This beam spans two carriages 1,300 mm apart and carries a 1,498 mm long linear module on its front. Datum: midway between the carriages, on the underside and centreline. At x = ±650 each carriage plate takes four M8 screws on 100 x 32 mm and has 6 mm dowels at ±70. The module needs M6 threads 22 mm above and below a line 84.5 up, at x = -623, -373, -123, 177, 397 and 627, with 6 mm dowels on that line at -473 and 517. M4 threads hold light parts: on the rear at -695, -295, 105 and 505, 121 up, and at 753, 25, 68 and 111 up; on top at 527, ±15; underneath at 757, 20 ahead and 10 behind. A 30 kg slide hangs 210 mm ahead of the centreline. Thirty a year.

The slide's 62 N m of torque governs, so the section must be closed. I use stock 6063-T6 tube, 73 x 146 mm with a 9.5 mm wall. Its torsion constant is about 6.6 million mm⁴, which keeps the twist at midspan near 0.00012 rad. Sag under 300 N is about 0.02 mm.

Tube as bought isn't straight enough for a guide, so 1 mm is milled off the front and the underside only. These are the two faces that locate something. That leaves 8.5 mm of wall there, enough for full M6 threads.

The M8 screws clamp the floor of the tube from inside. Above each is a 16 mm hole in the top wall, which lets screw and key through. The dowel holes for the carriages are 6.02 mm, so the beam lifts off its pins. Those for the module are 5.98 mm and hold theirs. The tube is sawn to 1,498 mm, drilled in a jig and anodised. The dowel holes are reamed before anodising, as a drill doesn't hold 0.02 mm, and plugged in the bath. A coat of 0.01 mm would narrow the 6.02 mm holes to about 6.01 mm, and a 6 mm m6 pin can measure 6.012 mm.

The part in CadQuery (millimetres):

```python
"""Bridge beam."""

import cadquery as cq

CLEAR = {3: 3.4, 4: 4.5, 5: 5.5, 6: 6.6, 8: 9}
TIGHT, SLIP = -0.02, 0.02  # ISO 2338 dowels are pressed into a hole reamed under size, and slip into one reamed over size
POST_X = 650
MOUNT_Y = 22
END_T = 12
X_MOTOR_X = 777
X_HALF, X_END = 84, 1510
X_MOUNTS = (150, 380, 600, 900, 1150, 1400)
X_DOWELS = (260, 1250)
X_RISE = X_HALF + 0.5  # the X module hangs on the beam's dowels, clear of the risers
BRIDGE_LEFT = X_MOTOR_X - X_END
BRIDGE_RIGHT = X_MOTOR_X - END_T
TUBE_W, TUBE_H, TUBE_WALL = 73.025, 146.05, 9.525
BEAM_SKIM, BEAM_BOLTS, BEAM_DOWEL = 1, (100, 32), 70  # stock tube, milled on its front and underside
BEAM_D, BEAM_H, BEAM_WALL = TUBE_W - BEAM_SKIM, TUBE_H - BEAM_SKIM, TUBE_WALL - BEAM_SKIM
FENCE_X = -95
FENCE_Z = BEAM_H - 24
FENCE_SCREWS = (-600, -200, 200, 600)
BOX_X = 765
BOX_TAB = 24
BOX_SCREW_Z = (25, 68, 111)
X_CHAIN_START = 490
ANCHOR_X, ANCHOR_SCREWS = 37, 30
TOW_SCREWS = [(757, -20), (757, 10)]


def corners(a, b):
    return [(i * a / 2, j * b / 2) for i in (-1, 1) for j in (-1, 1)]


bolts = [(s * POST_X + x, y) for s in (-1, 1) for x, y in corners(*BEAM_BOLTS)]
front, wall = -BEAM_D / 2, TUBE_WALL
length = BRIDGE_RIGHT - BRIDGE_LEFT

underside = cq.Workplane("XY")
top = cq.Workplane("XY", origin=(0, 0, BEAM_H))
front_face = cq.Workplane("XZ", origin=(0, front, 0))
back_face = cq.Workplane("XZ", origin=(0, -front, 0))


def holes(plane, points, d, depth):
    return plane.pushPoints(points).circle(d / 2).extrude(depth)


beam = (
    cq.Workplane("XY")
    .box(length, BEAM_D, BEAM_H, centered=False)
    .translate((BRIDGE_LEFT, front, 0))
)
bore = (
    cq.Workplane("XY")
    .box(length, BEAM_D - BEAM_WALL - wall, BEAM_H - BEAM_WALL - wall, centered=False)
    .translate((BRIDGE_LEFT, front + BEAM_WALL, BEAM_WALL))
)
beam = beam.cut(bore)

beam = beam.cut(holes(underside, bolts, CLEAR[8], wall))
beam = beam.cut(holes(top, bolts, 16, -wall))  # ways for screw and driver
beam = beam.cut(holes(underside, [(s * POST_X + x * BEAM_DOWEL, 0) for s in (-1, 1) for x in (-1, 1)], 6 + SLIP, wall))
beam = beam.cut(holes(front_face, [(X_MOTOR_X - x, X_RISE + s * MOUNT_Y) for x in X_MOUNTS for s in (-1, 1)], 6, -wall))
beam = beam.cut(holes(front_face, [(X_MOTOR_X - x, X_RISE) for x in X_DOWELS], 6 + TIGHT, -wall))
beam = beam.cut(
    holes(
        back_face,
        [(FENCE_X + x, FENCE_Z) for x in FENCE_SCREWS] + [(BOX_X - BOX_TAB / 2, z) for z in BOX_SCREW_Z],
        4,
        wall,
    )
)
beam = beam.cut(holes(top, [(X_CHAIN_START + ANCHOR_X, s * ANCHOR_SCREWS / 2) for s in (-1, 1)], 4, -wall))
beam = beam.cut(holes(underside, TOW_SCREWS, 4, wall))

result = beam
```
